This is the visible upper band of a pool robot, with its carrying handle; 100,000 a year. The datum is the floor below the lid's hinge axis, in the middle plane. The hinge axis is 222 mm up. Two lid arms, 12 mm wide, sit 53 mm to each side; their 6.45 mm eyes have a 4.4 mm slot that stands upright when the lid is 100 degrees open, the only position where it may come off. The chassis offers a 3 mm ledge with 4.8 mm holes: 187 mm ahead, 172 mm to each side, 133 mm up; and 15.5 mm behind, 30 mm to each side, 180.5 mm up. A pump cover is screwed down 178 mm ahead, 145 mm to each side, 224 mm up. The front shell, a separate cover over the nose, meets the band with a 0.4 mm gap along a line that rises from 131 to 144 mm up at 237 mm ahead, then leans forward to 367 mm ahead, 305 mm up. Side outlet grilles centre 230 mm ahead, 202 mm up. The handle, 320 mm ahead and 293 mm up, is lifted with 200 N. Sun and chlorine; at most 470 mm wide and 330 mm high.

One moulding makes band and handle, so the lifting force, once the grip has passed it up to the handle, crosses no joint before it reaches the chassis. ASA keeps its colour and toughness in the sun.

The handle lies ahead of all four chassis screws. Levered about the rear pair, 200 N becomes 200 x 335.5 / 202.5 = 331 N on the front pair, or 166 N on each. Their bosses take 4.2 mm screws with 13 mm of depth, about 1.3 N/mm² in the thread. The rear pair's holes are 13.5 mm deep, since the screws reach only 13 mm and the band narrows above its crease. Holes 17 mm deep would leave at most 0.6 mm of the visible wall at their ends, perhaps none; these leave about 1 mm, where only the screws' points reach. The handle's own bending has to be tested.

Walls are 2.6 to 3.2 mm, and the handle is a hollow arch, open below, since a solid one would sink and cool slowly. Small vents let its air out under water. Bosses inside it take a separate grip that closes it.

An inward rim carries pump cover and lid. The hinge pins are 6 mm across, cut to 3.8 mm between upright flats, so the eyes' slots pass them only at 100 degrees. A slide on each side forms the grille's window.

The model, in build123d:

```python
"""Upper body. Flared band whose crease sweeps up round the grilles and fades into the handle; its rim carries cover and lid.
x runs to the rear, y to the right and z up from the floor; x = 0 lies 177 mm ahead of the brief's datum."""

from functools import cache
from math import copysign, cos, pi, radians, sin, tan
from build123d import *

DRAFT = 1
SEAT_DRAFT = 0.6
PILOT = 3.3
BOSS = 8.4
SMALL_PILOT = 2.8
SMALL_BOSS = 7.2
WIDEST_X, SWEEP = 10, (-8, -113)  # the sweep begins behind the grille and ends in front of it
CREASE = (152.5, 0.168, -212, 203, 181, 3.6, 3.3, 50, 14)
HULL = (((100, 0.22, -215, 209, 185, 3.6, 3.3), (127, 0.2, -214, 206, 183.2, 3.6, 3.3, 26, 4), CREASE),
        (CREASE, (163, 0.15, -211, 196.5, 175, 3.7, 3.2, 45, 10), (183, 0.11, -208, 192.5, 169, 3.7, 3.2, 33, 6.3),
         (208, 0.06, -201, 189.5, 164, 3.6, 3.2, 18, 3.4), (233, 0.02, -193, 187.5, 160, 3.5, 3.2, 6, 1.6), (253, 0, -183, 183, 153, 3.45, 3.2),
         (269, 0, -172, 178, 142, 3.25, 3.2), (281, 0, -162, 170, 123, 3, 3.2), (291, 0, -150, 162, 96, 2.8, 3.2), (299, 0, -131, 154, 60, 2.7, 3.2)))
CREST, WAIST, TAIL = (-143, 296), (-15, 222), (183, 239)  # the upper body's top edge
TOP_SLOPE = (WAIST[1] - CREST[1]) / (WAIST[0] - CREST[0])
TOP_Z = WAIST[1] - TOP_SLOPE * WAIST[0]
MOUTH = (tuple((TOP_Z - deep, TOP_SLOPE, front, 60, half, 2.5, 2)
               for deep, front, half in ((4.6, -127.9, 149.9), (2.6, -128.2, 150.2), (1, -129.4, 151.4), (0, -131.4, 153.4), (-0.8, -134.5, 156.5))),)
DOME = (((200, 0.07, -155, 186, 159, 3.5, 3.2), (226, 0.06, -147, 183, 154, 3.5, 3.2), (243, 0.03, -130, 176, 146, 3.5, 3),
         (256, 0, -115, 164, 132, 3.5, 2.9), (267, -0.028, -102, 144, 109, 3.4, 2.7), (275.3, -0.04, -90, 112, 79, 3, 2.5),
         (280, -0.035, -69, 72, 53, 2.7, 2.3), (282.2, -0.03, -48, 42, 32, 2.5, 2.2), (283.1, -0.026, -24, 20, 12, 2.3, 2.1)),)
SHELL = (2.6, 1.6)
RIM_W = 14
ROOF_T = 3.2
TOP_ROUND = 4.5
SEAM_FOOT, SEAM_KNEE, SEAM_HEAD = (-60, 131), (-60, 144), (-190, 305)  # between upper body and front shell
SKIRT_LOW, SKIRT_TAIL = (-18, 122), (220, 179)
RIDGE_X = -72
HANDLE_VENT = (-131, 50)
GRILLE = ((-74.5, 241, 15), (-92.5, 206, 15), (-74.5, 182.5, 70), (-38, 153.5, 15.5), (-3, 214.5, 21))
CUP_INSET = 1.9
HINGE, HINGE_Y, HINGE_W, HINGE_PIN, LID_OPEN, LID_STOP = (177, 222), 53, 12, 6, 100, 4
BODY_SCREWS = ((-10, 172, 133), (192.5, 30, 180.5))
COVER_SCREW = (-1, 145)
GRIP_SCREW = (-144, 45, 278.5)
BODY_GATE = (205.1, 176.3)


def spot(u, v, w, axis):
    return Vector({"z": (u, v, w), "y": (u, w, v), "x": (w, u, v)}[axis])


def rect(u0, u1, v0, v1, r=0):
    return [(u0, v0, r), (u1, v0, r), (u1, v1, r), (u0, v1, r)]


def both_sides(half):
    """A sketch that is symmetric about v = 0, from its half at +v."""
    return [*half, *((p[0], -p[1], *p[2:]) for p in reversed(half) if p[1])]


def corners(sketch):
    """Each corner with its radius and the directions to its two neighbours."""
    at = [Vector(p[0], p[1]) for p in sketch]
    return [(p, sketch[k][2] if len(sketch[k]) > 2 else 0, (at[k - 1] - p).normalized(), (at[(k + 1) % len(at)] - p).normalized())
            for k, p in enumerate(at)]


def grown(sketch, by):
    """The sketch offset outward (inward if negative)."""
    hand = copysign(1, sum(a[0] * b[1] - a[1] * b[0] for a, b in zip(sketch, [*sketch[1:], sketch[0]])))
    out = []
    for p, r, back, on in corners(sketch):
        n1, n2 = Vector(-back.Y, back.X) * hand, Vector(on.Y, -on.X) * hand
        q = p + (n1 + n2) * (by / (1 + n1.dot(n2)))
        out.append((q.X, q.Y, r and max(r + by * copysign(1, hand * on.cross(back).Z), 0.2)))
    return out


def outline(sketch, w=0, axis="z"):
    """The sketch as a closed wire of lines and arcs at level w."""
    ends, edges = [], []
    for p, r, back, on in corners(sketch):
        half = radians(back.get_angle(on)) / 2
        arc = (p + back * (r / tan(half)), p + (back + on).normalized() * (r / sin(half) - r), p + on * (r / tan(half))) if r else (p,)
        ends.append([spot(q.X, q.Y, w, axis) for q in arc])
    for arc, following in zip(ends, [*ends[1:], ends[0]]):
        if len(arc) > 1:
            edges.append(Edge.make_three_point_arc(*arc))
        if (following[0] - arc[-1]).length > 1e-6:
            edges.append(Edge.make_line(arc[-1], following[0]))
    return Wire(edges)


def stack(levels, axis="z"):
    """A ruled loft through (sketch, level) pairs."""
    return Solid.make_loft([outline(sketch, w, axis) for sketch, w in levels], ruled=True)


def pad(sketch, a, b, draft=0, axis="z"):
    """The sketch extruded from level a, where it has its size, to level b; draft narrows it on the way."""
    if draft:
        return stack([(sketch, a), (grown(sketch, -abs(b - a) * tan(radians(draft))), b)], axis)
    return Solid.extrude(Face(outline(sketch, a, axis)), spot(0, 0, b - a, axis))


def turned(sketch, centre=(0, 0), axis="z"):
    """A sketch of (radius, level) revolved about the axis through centre."""
    plane = Plane(spot(*centre, 0, axis), x_dir=spot(cos(1), sin(1), 0, axis), z_dir=spot(cos(1), sin(1), 0, axis).cross(spot(0, 0, 1, axis)))
    return Solid.revolve(plane * Face(outline(sketch)), 360, Axis(spot(*centre, 0, axis), spot(0, 0, 1, axis)))


def peg(d, centre, a, b, draft=0, axis="z"):
    """A round post or hole of diameter d at level a; draft narrows it toward b."""
    return turned([(0, a), (d / 2, a), (d / 2 - abs(b - a) * tan(radians(draft)), b), (0, b)], centre, axis)


def pilot(d, centre, mouth, bottom, axis="z"):
    """The cored hole for a thread-forming screw."""
    return peg(d, centre, mouth, bottom, SEAT_DRAFT, axis)


def mirrored(*shapes):
    """The shapes, and their images on the robot's other side."""
    return [*shapes, *(s.mirror(Plane.XZ) for s in shapes)]


def cut(*shapes):
    add(list(shapes), mode=Mode.SUBTRACT)


def keep(shape):
    add(shape, mode=Mode.INTERSECT)


def ring(z, slope, front, rear, half, n_front, n_rear, rise=0, tuck=0):
    """A plan section of a cover on the plane z + slope * x. n: 2 is an ellipse, 4 nearly square. Toward the nose it sweeps up by rise and in by tuck."""
    points, steps = [], 40 if rise else 20
    for k in range(steps + 1):
        t = pi * k / steps
        reach, n = (WIDEST_X - front, n_front) if k < steps / 2 else (rear - WIDEST_X, n_rear)
        r = (abs(cos(t)) ** n + abs(sin(t)) ** n) ** (-1 / n)
        along = min(max((WIDEST_X - reach * r * cos(t) - SWEEP[0]) / (SWEEP[1] - SWEEP[0]), 0), 1)
        swept = along ** 2 * (3 - 2 * along)
        x = WIDEST_X - (reach - tuck * swept) * r * cos(t)
        points.append(Vector(x, (half - tuck * swept) * r * sin(t) * (0 < k < steps), z + slope * x + rise * swept))
    way = Vector(0, points[1].Y * steps / 20, 0)
    side = Edge.make_spline(points, [way, -way], parameters=[20 * k / steps for k in range(steps + 1)], scale=False)
    return Wire([side, side.mirror(Plane.XZ)])


def sewn(*sheets):
    """The solid that these faces and shells enclose."""
    return Solid(Shell([face for sheet in sheets for face in sheet.faces()]))


@cache
def skin(runs, inset=0.0, drop=0.0):
    """A solid lofted through runs of rings, with a crease where two runs meet; inset and drop give the room inside a wall."""
    rings = [[ring(z - drop, s, f + inset, r - inset, h - inset, *more) for z, s, f, r, h, *more in run] for run in runs]
    return sewn(Face(rings[0][0]), *(Shell.make_loft(run) for run in rings), Face(rings[-1][-1]))


def lean(length, draft=SEAT_DRAFT):
    return length * tan(radians(draft))


def height(line, x):
    """The height of a polyline at x."""
    a, b = next(((a, b) for a, b in zip(line, line[1:]) if x <= b[0]), line[-2:])
    return a[1] + (b[1] - a[1]) * (x - a[0]) / (b[0] - a[0])


def raised(line, by):
    return [(p[0], p[1] + by, *p[2:]) for p in line]


def across(sketch, half=200):
    """A side view, extruded through the whole width."""
    return pad(sketch, -half, half, axis="y")


def under(line, by=0, half=200):
    """All that lies under a line of the side view."""
    return across([*raised(line, by), (line[-1][0], -40), (line[0][0], -40)], half)


def left_and_right(places):
    return [(p[0], way * p[1], *p[2:]) for p in places for way in (1, -1)]


TOP_EDGE = ((-200, height((CREST, WAIST), -200)), (*WAIST, 60), (*TAIL, 10), (200, TAIL[1] - 9), (230, TAIL[1] - 9))
LOW_EDGE = (SEAM_HEAD, (*SEAM_KNEE, 20), SEAM_FOOT, (*SKIRT_LOW, 60), SKIRT_TAIL)
COVER_SEAT_Z = 223.9  # the lowest place of the top edge


def behind_seam(by=0):
    """All that lies above the upper body's lower edge and behind its seam with the front shell."""
    return across(grown([*LOW_EDGE, (SKIRT_TAIL[0], 400), (SEAM_HEAD[0], 400)], by), 205)


def boss_to(at, z, ceiling, d=BOSS):
    """A boss that hangs from the inside of a shell down to z."""
    return peg(d + 2 * lean(300 - z), at[:2], 300, z, SEAT_DRAFT) & ceiling


def gate_land(at):
    x, z = at
    return across(rect(x - copysign(1.2, x), x, z - 1.2, z + 1.2), 5)


def mid_wall(rows):
    return skin(rows, SHELL[0] / 2, SHELL[1] / 2)


def hinge_notch(y):
    """Room for a hinge arm; the lid stops against its rear face."""
    def stop(z):
        return HINGE[0] + LID_STOP / cos(radians(LID_OPEN - 90)) + lean(z - HINGE[1], LID_OPEN - 90)
    return stack([(rect(160, stop(z), y - HINGE_W / 2 - 0.45 - lean(z - 228), y + HINGE_W / 2 + 0.45 + lean(z - 228)), z) for z in (228, 245)])


def grille_window():
    return pad(grown(GRILLE, 0.5 - CUP_INSET), 190, 140, SEAT_DRAFT, "y")


def handle_vent():
    """Lets the air out of the hollow handle."""
    x, y = HANDLE_VENT
    return pad(rect(x - 1.3, x + 1.3, y - 3, y + 3, 0.8), height(TOP_EDGE, x) + 2, height(TOP_EDGE, x) - 4.2, DRAFT)


def rim_opening():
    return skin((DOME[0][:-1],), RIM_W)


def hand_opening():
    """It runs out against the dome at the roots of the handle's arms."""
    return skin(MOUTH) & pad(both_sides([(-200, 160), (RIDGE_X - 32, 160), (RIDGE_X + 12, 120)]), 245, 320, -3)


roof = mid_wall(HULL) & under(TOP_EDGE, -1.5)
cover_screws, hinges = left_and_right([COVER_SCREW]), (HINGE_Y, -HINGE_Y)
cheeks = [(y + way * HINGE_W / 2, way) for y in hinges for way in (1, -1)]
with BuildPart() as body:
    add(skin(HULL) & under(TOP_EDGE))
    fillet([e for e in body.edges() if e.geom_type == GeomType.BSPLINE and abs((e @ 0.5).Z - height(TOP_EDGE, (e @ 0.5).X)) < 4], TOP_ROUND)
    keep(behind_seam())
    cut(skin(HULL, *SHELL) & under(TOP_EDGE, -ROOF_T))
    cut(rim_opening(), hand_opening())
    add([boss_to(p, p[2], roof) for p in left_and_right(BODY_SCREWS)] + [boss_to(p, p[2], roof, SMALL_BOSS) for p in left_and_right([GRIP_SCREW])]
        + [peg(SMALL_BOSS + 0.4, p, COVER_SEAT_Z - 1, COVER_SEAT_Z - 14, DRAFT) for p in cover_screws])
    add([pad(rect(HINGE[0] - 5.5, 195, y + way * 0.6, y + way * 3.2), TAIL[1] - 2, HINGE[1] - 6, SEAT_DRAFT) & roof for y, way in cheeks])
    add([pad(rect(HINGE[0] - 2.5, HINGE[0] + 2.5, y + way * 0.35, y + way * 2), HINGE[1], TAIL[1] - 2, SEAT_DRAFT) for y, way in cheeks])
    add(gate_land(BODY_GATE))
    cut(*mirrored(grille_window(), handle_vent()), *(hinge_notch(y) for y in hinges))
    add([peg(HINGE_PIN, HINGE, y - HINGE_W / 2 - 1.5, y + HINGE_W / 2 + 1.5, axis="y") & across(rect(HINGE[0] - 1.9, HINGE[0] + 1.9, 200, 240))
         for y in hinges])
    cut(*(pilot(PILOT, p[:2], p[2], p[2] + depth) for p, depth in zip(left_and_right(BODY_SCREWS), (27.5, 27.5, 13.5, 13.5))),  # the rear pair ends where the band narrows
        *(pilot(SMALL_PILOT, p[:2], p[2], p[2] + 8) for p in left_and_right([GRIP_SCREW])),
        *(pilot(SMALL_PILOT, p, COVER_SEAT_Z + 1, COVER_SEAT_Z - 12) for p in cover_screws))

result = body.part
```
